- Insulates one end of a stator tooth from its coil in a 400 V class motor. One goes on each end of twelve teeth: 96,000 a year.
- Datum: the stack's end face; z outward, radii from the motor's axis.
- Tooth: 14 mm wide, from radius 52 to 71.5; the stack is 42 mm long, so each shell covers half. The next tooth stands at 30°.
- Coil: 235 turns of 0.58 mm wire, up to 8.3 mm thick, wound in place by a needle that enters through 3 mm slot mouths.
- A 0.13 mm paper in the slot laps the joint between two shells.
- At the rear end, two 1.2 mm pins at radius 74, 7.5° either side of the tooth, start at z 3. The coil's ends are wrapped round them. A wiring board lies at z 10.5.
- Stack at 108 °C; must not feed a fire.

At 96,000 a year this is a moulding. PBT with 30% glass, in a V0 grade, stays stiff at 108 °C and does not carry a flame.

One shape serves both ends; the front ones simply get no pins. Two side walls reach 20.9 mm into the slot, so a pair never meets before it seats. They start 1.2 mm thick and taper by 0.2 mm on each face. This gives draft and leaves a hollow for the slot paper.

The bridge over the tooth's end is 2 mm thick with 1.5 mm radii, so the wire is not bent over a sharp edge. Cheeks 10.5 mm high keep the coil from spilling and reach the board. The inner cheek is 24 mm wide, which leaves the needle about 3.5 mm to the next shell.

Two posts hold the pins in 1.19 mm press holes. Slots 1.6 mm wide in the outer cheek lead the wire ends to them.

The part in build123d (millimetres):

```python
"""Insulator shell."""

import math
from build123d import *

SLOTS, SHEET, SHEETS = 12, 0.5, 84
STACK = SHEET * SHEETS
TOOTH = 14
TOOTH_NECK = 52
TOOTH_ROOT = 71.5
SHELL_WALL, SHELL_CAP, SHELL_CHEEK, SHELL_INNER, SHELL_OUTER = 1.2, 2, 10.5, 24, 37
SHELL_TAPER = 0.2
COIL_BEND = 1.5
TERMINAL, TERMINAL_RADIUS, TERMINAL_ANGLE = (1.2, 10), 74, 180 / SLOTS / 2  # two pins for each coil, to either side of its tooth
POST, POST_HEIGHT, POST_FLOOR, WIRE_SLOT = 4, 7.5, 3, 1.6


def polar(radius, angle):
    return (radius * math.cos(math.radians(angle)), radius * math.sin(math.radians(angle)))


def outline(corners, plane=Plane.XY):
    """A face through corners (u, v), rounded where a corner is (u, v, radius)."""
    with BuildSketch() as sketch:
        with BuildLine():
            Polyline(*[c[:2] for c in corners], close=True)
        make_face()
        for radius in {c[2] for c in corners if len(c) > 2}:
            spots = [c[:2] for c in corners if c[2:] == (radius,)]
            fillet([v for v in sketch.vertices() if any(math.dist((v.X, v.Y), s) < 1e-4 for s in spots)], radius)
    return plane * sketch.sketch


def shell_liner(side, shrink, z):
    """The channel that lines one flank of a tooth; the tooth stands along y."""
    near, far, wall = TOOTH / 2 + shrink, TOOTH / 2 + SHELL_WALL - shrink, SHELL_WALL - shrink
    low, high, inner, outer = TOOTH_NECK + shrink, TOOTH_ROOT - shrink, SHELL_INNER / 2 - shrink, SHELL_OUTER / 2 - shrink
    corners = [(near, low, 0.4), (inner, low), (inner, TOOTH_NECK + wall), (far, TOOTH_NECK + wall), (far, TOOTH_ROOT - wall), (outer, TOOTH_ROOT - wall), (outer, high), (near, high, 0.4)]
    return outline([(side * x, *rest) for x, *rest in corners], Plane.XY.offset(z))


POSTS = [polar(TERMINAL_RADIUS, 90 + side * TERMINAL_ANGLE) for side in (-1, 1)]

low, high = TOOTH_NECK + SHELL_WALL, TOOTH_ROOT - SHELL_WALL
with BuildPart() as shell:
    for side in (-1, 1):
        loft([shell_liner(side, 0, 0), shell_liner(side, SHELL_TAPER, 0.1 - STACK / 2)], ruled=True)
    with BuildSketch(Plane.XZ.offset(-TOOTH_NECK)):
        add(outline([(-TOOTH / 2 - SHELL_WALL, 0), (TOOTH / 2 + SHELL_WALL, 0), (TOOTH / 2 + SHELL_WALL, SHELL_CAP, COIL_BEND), (-TOOTH / 2 - SHELL_WALL, SHELL_CAP, COIL_BEND)]))
    extrude(amount=TOOTH_ROOT - TOOTH_NECK, dir=(0, 1, 0))
    with BuildSketch():
        with Locations((0, low)):
            Rectangle(SHELL_INNER, 1.6, align=(Align.CENTER, Align.MAX))
        with Locations((0, high)):
            Rectangle(SHELL_OUTER, 1.6, align=(Align.CENTER, Align.MIN))
    extrude(amount=SHELL_CHEEK, taper=1)
    with BuildSketch():  # posts for the terminal pins; the coil's ends reach them through slots in the cheek
        with Locations(*POSTS):
            Circle(POST / 2)
        with Locations(*[(x, y - POST / 3) for x, y in POSTS]):
            Rectangle(POST * 0.8, POST / 2)
    extrude(amount=POST_HEIGHT, taper=1)
    with BuildSketch(Plane.XY.offset(POST_HEIGHT)):
        with Locations(*[(x, high) for x, _ in POSTS]):
            Rectangle(WIRE_SLOT, POST)
    extrude(amount=SHELL_CHEEK, taper=-2, mode=Mode.SUBTRACT)
    with Locations(*[(x, y, POST_HEIGHT) for x, y in POSTS]):
        Hole((TERMINAL[0] - 0.01) / 2, POST_HEIGHT - POST_FLOOR)

result = shell.part
```
